Five air lines leave a hand-held plug side by side at 8 mm pitch. Each needs a nose that carries the air into the pump's socket.

Datum: the plug's front face. The plug's front wall is 1.4 mm thick and split along the row of noses, with a 4.5 mm hole for each. Ahead of it is a socket bore of 6.2 mm, sealed by an O-ring of 4.5 mm bore and 1 mm cord. Behind it comes a polyurethane tube, 6 mm outside and 4 mm inside. A 1.2 mm rib, its middle 6 mm back, guides the tube in a 6.2 mm hole, and the tube is held again at the plug's rear, 32 mm back.

The air runs from -85 to +150 kPa, which pushes each nose back with about 4.5 N. All five must find their bores together, although plug and socket are moulded by different shops. The plug is pulled and refitted daily. 150,000 a year.

Five rigid noses would fight any error in pitch, so each one floats. A 4.2 mm waist, 1.8 mm long, lies in the 4.5 mm hole of the 1.4 mm wall, free by 0.3 mm across and 0.4 mm along. The 6 mm nose in front and a 6 mm collar behind trap it when the plug closes. On its barb the tube is 6.14 mm across and has hardly any play in the rib, so the nose swings about the rib more than it shifts: 0.15 mm to either side at the front face becomes 0.15 x 11 / 6 = 0.28 mm at the O-ring.

The nose is 8 mm long with a chamfered end. Its groove is 4.6 mm in diameter, which leaves (6.2 - 4.6) / 2 = 0.8 mm for the 1 mm cord, a squeeze of 20 per cent. The groove is 1.4 mm wide, so the cord has room to spread.

Behind the collar an 8 mm barb with a 4.8 mm crest stretches the tube by 20 per cent and holds it.

Acetal slides well in the bore and moulds accurately. The air passage is 1.8 mm at the front face and opens to 2 mm at both ends, so two core pins draw out.

The part in build123d (millimetres):

```python
"""Plug nose. Takes its tube and its O-ring in the open, and is then laid in the plug, where it floats a little to find its bore."""

from build123d import *

TUBE_D, TUBE_BORE = 6, 4
BARB_D, BARB_CREST, BARB_LENGTH, BARB_BORE = 4.2, 4.8, 8, 1.8  # for 6 x 4 tube
COLLAR, WAIST = 1.2, 1.8
NOSE_D, NOSE_LENGTH = 6, 8
NOSE_SHOULDER = WAIST + COLLAR
GROOVE_D, GROOVE_W = 4.6, 1.4  # the socket squeezes the O-ring by 20 %
SEAL_AT = 5


def barb_profile(x, sign):
    """Half section of a hose barb that stands on x."""
    rows = [(0, BARB_D), (BARB_LENGTH - 3.3, BARB_D), (BARB_LENGTH - 3, BARB_CREST), (BARB_LENGTH, TUBE_BORE - 0.6)]
    return [(x + sign * run, d / 2) for run, d in rows]


def half_section(points):
    return Face(Wire.make_polygon([(x, r, 0) for x, r in points]))


groove = [(SEAL_AT + side * GROOVE_W / 2, d / 2) for side, d in ((-1, NOSE_D), (-1, GROOVE_D), (1, GROOVE_D), (1, NOSE_D))]
waist = [(-NOSE_SHOULDER, TUBE_D / 2), (-WAIST, TUBE_D / 2), (-WAIST, BARB_D / 2), (0, BARB_D / 2), (0, NOSE_D / 2)]
bore = [(NOSE_LENGTH, BARB_BORE / 2 + 0.1), (0, BARB_BORE / 2), (-NOSE_SHOULDER - BARB_LENGTH, BARB_BORE / 2 + 0.1)]
with BuildPart() as nose:
    revolve(half_section([*barb_profile(-NOSE_SHOULDER, -1)[::-1], *waist, *groove, (NOSE_LENGTH - 0.8, NOSE_D / 2), (NOSE_LENGTH, NOSE_D / 2 - 0.5), *bore]), Axis.X)

result = nose.part
```
